In a soccer robot, a coil pulls a flat iron plunger forwards, and this part carries the push on to a hinged blade that lobs the ball.
- Datum: y rearwards from the robot's centre; heights above the carpet.
- The iron, 27 wide, ends at y 9, its underside at height 10.2. It has a dovetail pointing forwards: neck 8, head 12, length 5.
- The front of the coil must hold no iron before the shot.
- Both slide through a slot 27.5 wide, over a floor at height 10.
- The blade's striking face is at y −63.5, 28 wide, from height 10.4 to 12. The stroke is 20 mm, and the part should be moving fast when it hits.
- A second shooting plate slides above, its underside at 13.4, and needs support from below.
- Peak push 150 N; speed up to 7 m/s.
- Twelve a year.

Aluminium is not magnetic, so the iron behind it is what gets pulled. It also keeps the moving mass low: about 12 g, where steel would weigh 35. The shape is flat, so it is laser-cut from 7075-T6 sheet.

Thickness follows from the gap. From 10.2, a 3 mm sheet reaches 13.2. That covers the whole height of the striking face and leaves 0.2 under the plate above, which can rest on it.

The front edge stands at y −47.6. It runs free for 15.9 mm to gather speed, then drives the blade over the last 4.1. At 7 m/s, aluminium on aluminium gives a stress wave of about 50 MPa (half of density × sound speed × velocity), far below yield.

At the rear, a dovetail socket with 0.15 mm of play takes the iron's tongue, and glue fills the gap. The front corners are bevelled.

CAD program (FreeCAD, mm):

```python
"""Chip nose. Its underside is z = 0, which stands 10.2 above the carpet; y runs rearwards from the robot's centre."""

import FreeCAD as App
import Part
from FreeCAD import Vector

SLAB_W = 27
SLAB_FRONT = 9
NOSE_FRONT, NOSE_T, DOVETAIL, DOVETAIL_GAP = -47.6, 3, (8, 12, 5), 0.15  # dovetail: neck, head, length


def mirrored(half):
    return [*half, *((-x, y) for x, y in reversed(half))]


def dovetail(play=0):
    neck, head, length = DOVETAIL
    return [(neck / 2 + play, SLAB_FRONT), (head / 2 + play, SLAB_FRONT - length - play)]


points = mirrored([(SLAB_W / 2 - 1, NOSE_FRONT), (SLAB_W / 2, NOSE_FRONT + 2), (SLAB_W / 2, SLAB_FRONT), *dovetail(DOVETAIL_GAP)])
profile = Part.makePolygon([Vector(x, y, 0) for x, y in points + points[:1]])
part = Part.Face(profile).extrude(Vector(0, 0, NOSE_T))

result = part
Part.show(result)
```
